Each finger of a robotic hand is pushed by a small linear servo. This part turns the gearhead's rotation into thrust. 4,000 a year.

Datum: the thrust bearing's rear face, z toward the finger.

- **Gearhead:** a flat tang 0.95 mm thick and 2.8 mm wide reaches to z = 1.6. It gives up to 73 N mm at the driver's current limit, turns at up to about 1,900 rpm and must feel no thrust.
- **Thrust bearing:** from z = 0 to 3.5. Its front ring, 3 mm in bore, turns with the screw; its rear ring, 3.2 mm in bore, is fixed in the housing. It takes up to about 300 N when the servo pushes.
- **Bronze ring:** 3.05 mm bore, from z = 4.4 to 5.4, fixed in the housing. It takes the load when the servo pulls.
- **Nut:** bronze, M3 x 0.5, 10 mm of thread. Its rear face travels from z = 6.1 to 16.1. The hollow rod in front of it ends at z = 24.9 when drawn in.
- The grip must hold without power.

Thrust has to leave the screw before it reaches the gearhead. A collar 5 mm in diameter and 0.8 mm thick sits between bearing and ring: it pushes on one and pulls on the other, with 0.1 mm of float. Behind it a 3.01 mm journal fits the bearing. Its end has a slot 1 mm wide and 1.8 mm deep, in which the tang floats.

The M3 x 0.5 thread has a slope of 0.06, about half its friction in greased bronze, so the load cannot turn it back. The screw ends at z = 23.9, 1 mm short of the rod's closed end. With the nut fully out, about 7.5 mm of thread is still engaged.

A groove 2.3 mm in diameter lets the thread run out, so the nut can come right back. There 300 N gives 300 / 4.15 = 72 MPa, and 73 N mm of twist a shear of 73 / 2.39 = 31 MPa. Together that is √(72² + 3 × 31²) = 90 MPa, less than a tenth of what hardened 420 bears.

The part is turned from 420 stainless, threaded, hardened and ground, to run against bronze.

The model, in CadQuery:

```python
"""Lead screw. Here z starts at the servo's rear eye; the datum, the thrust bearing's rear face, lies at z = 37.8."""

import cadquery as cq

MOTOR_REAR, GEARHEAD_L, SHOULDER_T = 5.3, 6.5, 1
BEARING_W = 3.5
SCREW_D = 3
JOURNAL_D = 3.01
COLLAR_D = 5
COLLAR_T = 0.8
SCREW_BUSH_T = 1
SCREW_RELIEF = (2.3, 0.8)  # the thread runs out into this groove, so the nut is free right back to the bush
END_FLOAT = 0.1  # the screw bush lies on a step. Step and collar are each cut in one chucking to 0.02, the bearing is 0.05 under at most: 0.06 to 0.19
TANG_W, TANG_L = 1, 1.8

# Where each part of the servo begins, from the lengths of its motor and thread
can, screw = 25, 18.5
shoulder = MOTOR_REAR + can + GEARHEAD_L
bearing = shoulder + SHOULDER_T
collar = bearing + BEARING_W
nut = collar + COLLAR_T + END_FLOAT + SCREW_BUSH_T
tip = nut + screw


def lathe(profile):
    """Turns (diameter, z) points about z."""
    return cq.Workplane("XZ").polyline([(d / 2, z) for d, z in profile]).close().revolve(360, (0, 0), (0, 1))


def make_lead_screw():
    """Its collar pushes on the thrust bearing and pulls on the screw bush."""
    neck, relief = SCREW_RELIEF
    body = lathe([
        (0, bearing), (JOURNAL_D - 0.4, bearing), (JOURNAL_D, bearing + 0.2), (JOURNAL_D, collar),
        (COLLAR_D, collar), (COLLAR_D, collar + COLLAR_T), (SCREW_D, collar + COLLAR_T),
        (SCREW_D, nut), (neck, nut), (neck, nut + relief), (SCREW_D, nut + relief),
        (SCREW_D, tip - 0.35), (SCREW_D - 0.7, tip), (0, tip),
    ])
    slot = cq.Workplane("XY", origin=(0, 0, bearing)).rect(TANG_W, 6).extrude(TANG_L)
    return body.cut(slot)


result = make_lead_screw()
```
